A nutrunner's ring gear, 45 mm outside and about 0.16 kg, is held against turning by a torque-measuring sleeve at its front end. This part centres the ring's rear end in the gear case without taking torque, because any friction here is lost from the reading. The case has a 47 mm bore that starts at a shoulder, where it narrows to 45.6 mm. Measured back from that shoulder, the ring ends at 10.3 mm and the next housing begins at 11 mm. The ring only twists by the sleeve's wind-up, in grease. We need 800 a year.

The ring must float, so the bush needs low friction and a small, sure clearance rather than strength. Acetal slides well on steel in grease and turns cleanly from tube. With friction of 0.2, the ring's weight costs about 1.6 N × 0.2 × 22.5 mm = 7 N mm, which is nothing beside the torque measured.

The outside is 47.08 mm, a light press in the 47 mm bore, and the bush seats against the shoulder. The bore is turned to 45.18 mm. Pressing closes it by about 0.08 mm, which leaves 0.1 mm of play on the ring. That makes the wall 0.95 mm, thin but backed all round by the case.

A length of 10 mm lies fully over the ring and stays 1 mm clear of the next housing. Both ends have 0.3 mm chamfers, which start the press fit and let the ring slide in.

CAD program (FreeCAD, mm):

```python
"""Ring bush."""

import FreeCAD as App
import Part
from FreeCAD import Vector

BREAK = 0.3  # broken edge
RING_D = 45
BUSH_L = 10
BUSH_BORE = 47

BUSH_OUT, BUSH_IN = BUSH_BORE + 0.08, RING_D + 0.18  # pressed in to its shoulder, it leaves 0.1 of play

bush = Part.makeCylinder(BUSH_OUT / 2, BUSH_L).cut(Part.makeCylinder(BUSH_IN / 2, BUSH_L))
rims = [e for e in bush.Edges if isinstance(e.Curve, Part.Circle)]
bush = bush.makeChamfer(BREAK, rims)

result = bush
Part.show(result)
```
